A floor-standing bathroom cabinet needs its top board. It rests on two 15 mm sides whose outer faces are 400 mm apart and which are 400 mm deep. Take the cabinet's centre line and front edge as datum.

Into each side's upper end, 192.5 mm from the centre line, go two connector bolts at depths 59 and 347 and two 8 mm dowels at 91 and 315. The bolts screw 11 mm into your part through 5 mm holes, and the dowels enter it 10 mm. The back, a 3 mm sheet 381 mm wide with its front face at depth 385, rises 5.5 mm past the sides' ends.

On the upper surface sits a wall bracket. Its two 4 mm screws, 10 mm either side of centre at depth 360, go 12 mm in. Each sees 135 N of shear and up to 100 N of pull if someone drags the cabinet forward. Steam and splashes are normal. Yearly need: 6,000.

The top has to close the carcass, hold the back's upper edge and anchor the wall bracket, without a joint showing from above. It is a 400 by 400 by 15 mm board of moisture-resistant MDF, routed, bored and painted white. Plain MDF is meant for dry rooms and would swell in the steam, first at the edges, holes and groove.

The thickness comes from the holes. Bolt holes are 12 mm deep and dowel holes 11, all from below, so at least 3 mm stays closed above them. The bracket's screws get 2.8 mm pilots, 12.5 deep, from above.

The groove for the back is 3.5 mm wide and 6 deep. Its straight part is 382 mm long, which gives the sheet 0.5 mm at each end. It stops about 7 mm short of the side edges, so no slot shows there.

The bolts sit only 7.5 mm from the edge. That follows from centring them in the sides. Both faces have a 0.5 mm chamfer.

CAD program (CadQuery, mm):

```python
"""Top."""

import cadquery as cq

WIDTH = 400
DEPTH = 400
BOARD = 15
EASE = 0.5  # chamfer round both faces of every board
INNER = WIDTH - 2 * BOARD
GROOVE_W = 3.5
GROOVE_DEEP = 6
GROOVE_PLAY = 0.5
TONGUE = GROOVE_DEEP - GROOVE_PLAY
BACK_Y = DEPTH - BOARD
BACK_W = INNER + 2 * TONGUE
STRAP_SCREW_X, STRAP_SCREW_IN = 10, 40  # from the top's middle and rear edge
DOOR_T = 22
PLATE_BACK = 37
GRID = 32
ROWS = [DOOR_T + PLATE_BACK, DOOR_T + PLATE_BACK + 9 * GRID]
DOWEL_ROWS = [ROWS[0] + GRID, ROWS[1] - GRID]
CAM_AXIS = BOARD / 2
BOLT_PILOT = 5
BOLT_DEEP = 12
DOWEL_D = 8
DOWEL_IN = 10
DOWEL_ROOM = 1
STRAP_PILOT = (2.8, 12.5)
HANDS = -1, 1


def top_joints(rows):
    """Centres of the holes for bolts or dowels, midway in the sides' thickness."""
    return [(hand * (INNER / 2 + CAM_AXIS), y) for hand in HANDS for y in rows]


def strap_screws(rear):
    return [(hand * STRAP_SCREW_X, rear - STRAP_SCREW_IN) for hand in HANDS]


top = (
    cq.Workplane("XY")
    .box(WIDTH, DEPTH, BOARD, centered=(True, False, False))
    .faces("|Z")
    .edges()
    .chamfer(EASE)
)

# stopped groove for the back
top = (
    top.pushPoints([(0, BACK_Y + GROOVE_W / 2)])
    .slot2D(BACK_W + 2 * GROOVE_PLAY + GROOVE_W, GROOVE_W)
    .cutBlind(GROOVE_DEEP)
)

top = top.pushPoints(top_joints(ROWS)).circle(BOLT_PILOT / 2).cutBlind(BOLT_DEEP)
top = top.pushPoints(top_joints(DOWEL_ROWS)).circle(DOWEL_D / 2).cutBlind(DOWEL_IN + DOWEL_ROOM)

top = (
    top.copyWorkplane(cq.Workplane("XY", origin=(0, 0, BOARD)))
    .pushPoints(strap_screws(DEPTH))
    .hole(*STRAP_PILOT)
)

result = top
```
